- Bare circuit board that carries the controller, gyro and motor drivers of a small quadcopter.
- Datum: board centre, x and y along the hole pattern's sides.
- Four posts at (±13, ±13), each with a soft grommet: 4.7 mm outside, 3.8 mm in a groove 0.8 mm high.
- Duct lips of 18.3 mm radius stand around (±32.5, 0) and (0, ±32.5); the board is lowered between them. Along the diagonals it may reach 21 mm.
- Motor sockets: pairs of 0.4 mm pins, 1.25 apart along the nearest side, centred at (-11.75, -6.5), (6.5, 11.75), (11.75, 6.5) and (-6.5, -11.75).
- Battery leads, 1.1 mm, at (11.2, 2.5) and (11.2, -0.6).
- USB socket at (-0.8, 0.8), turned 45 degrees. In its own axes the legs need 0.5 mm slots: 1.2 long at (±2.8, -1.075), 1.6 long at (0, 1.075).
- 30,000 a year.

The grommet's groove sets the thickness: 0.8 mm FR4, routed and drilled as a normal circuit board.

I want all the area I can get for parts. A 27 mm square leaves 32.5 - 13.5 - 18.3 = 0.7 mm to each duct lip on the way down. At 29 mm it would catch.

The posts sit almost at the square's corners, where a closed hole has no material outside it. Each corner therefore becomes a fork: a 6.2 mm round ear with a 3.8 mm seat, cut off 1.3 mm beyond the post's centre. The mouth is 2.8 mm wide, so the grommet is squeezed in from the side and stays. When the board is pushed sideways, the closed side of a fork always bears on a post. The ears reach 19.7 mm along the diagonals, inside the limit.

Pin holes are 0.5 mm for 0.4 mm pins, the battery holes 1.2 mm, and the USB legs get their three slots.

The part in CadQuery (millimetres):

```python
"""Flight board."""

import cadquery as cq

POST_AT = 18.4
BOARD_W, BOARD_T = 27, 0.8
EAR_D, EAR_REACH = 6.2, 1.3
GROMMET_WAIST = 3.8
BATTERY_PADS, BATTERY_HOLE = [(11.2, 2.5), (11.2, -0.6)], 1.2  # plus, minus
WIRE_HOLE = 0.5
SOCKETS = {"front left": ((-11.3, -6.5), 90), "front right": ((6.5, 11.3), 0), "rear right": ((11.3, 6.5), -90), "rear left": ((-6.5, -11.3), 180)}
PICO_PITCH = 1.25
PICO_OFFSET = 0.45
USB_AT, USB_TURN = (-0.8, 0.8), 45
USB_LEGS, USB_SLOT = [((-2.8, -1.075), 1.2), ((0, 1.075), 1.6), ((2.8, -1.075), 1.2)], 0.5  # Molex 105133: place and length


def socket_pins(at, turn):
    """The plus and the minus pin of a motor socket, on the board."""
    place = cq.Location((*at, 0), (0, 0, 1), turn)
    return [(place * cq.Location((s * PICO_PITCH / 2, PICO_OFFSET, 0))).toTuple()[0][:2] for s in (1, -1)]


def board_blank():
    """A square with a fork at each corner, into which a grommet is pushed from the side."""
    ears = cq.Workplane("XY").polarArray(POST_AT, 45, 360, 4).circle(EAR_D / 2).extrude(BOARD_T)
    waists = cq.Workplane("XY").polarArray(POST_AT, 45, 360, 4).circle(GROMMET_WAIST / 2).extrude(BOARD_T)
    reach = (
        cq.Workplane("XY")
        .rect(2 * (POST_AT + EAR_REACH), 2 * (POST_AT + EAR_REACH))
        .extrude(BOARD_T)
        .rotate((0, 0, 0), (0, 0, 1), 45)
    )
    return (
        cq.Workplane("XY")
        .rect(BOARD_W, BOARD_W)
        .extrude(BOARD_T)
        .union(ears)
        .intersect(reach)
        .edges("|Z")
        .filter(lambda e: abs(max(abs(e.Center().x), abs(e.Center().y)) - BOARD_W / 2) < 0.01)
        .fillet(1)
        .cut(waists)
    )


pins = [pin for socket in SOCKETS.values() for pin in socket_pins(*socket)]

board = (
    board_blank()
    .cut(cq.Workplane("XY").pushPoints(BATTERY_PADS).circle(BATTERY_HOLE / 2).extrude(BOARD_T))
    .cut(cq.Workplane("XY").pushPoints(pins).circle(WIRE_HOLE / 2).extrude(BOARD_T))
)
for leg, length in USB_LEGS:
    usb = cq.Workplane("XY", origin=(*USB_AT, 0)).transformed(rotate=(0, 0, USB_TURN))
    board = board.cut(usb.pushPoints([leg]).slot2D(length, USB_SLOT).extrude(BOARD_T))

result = board
```
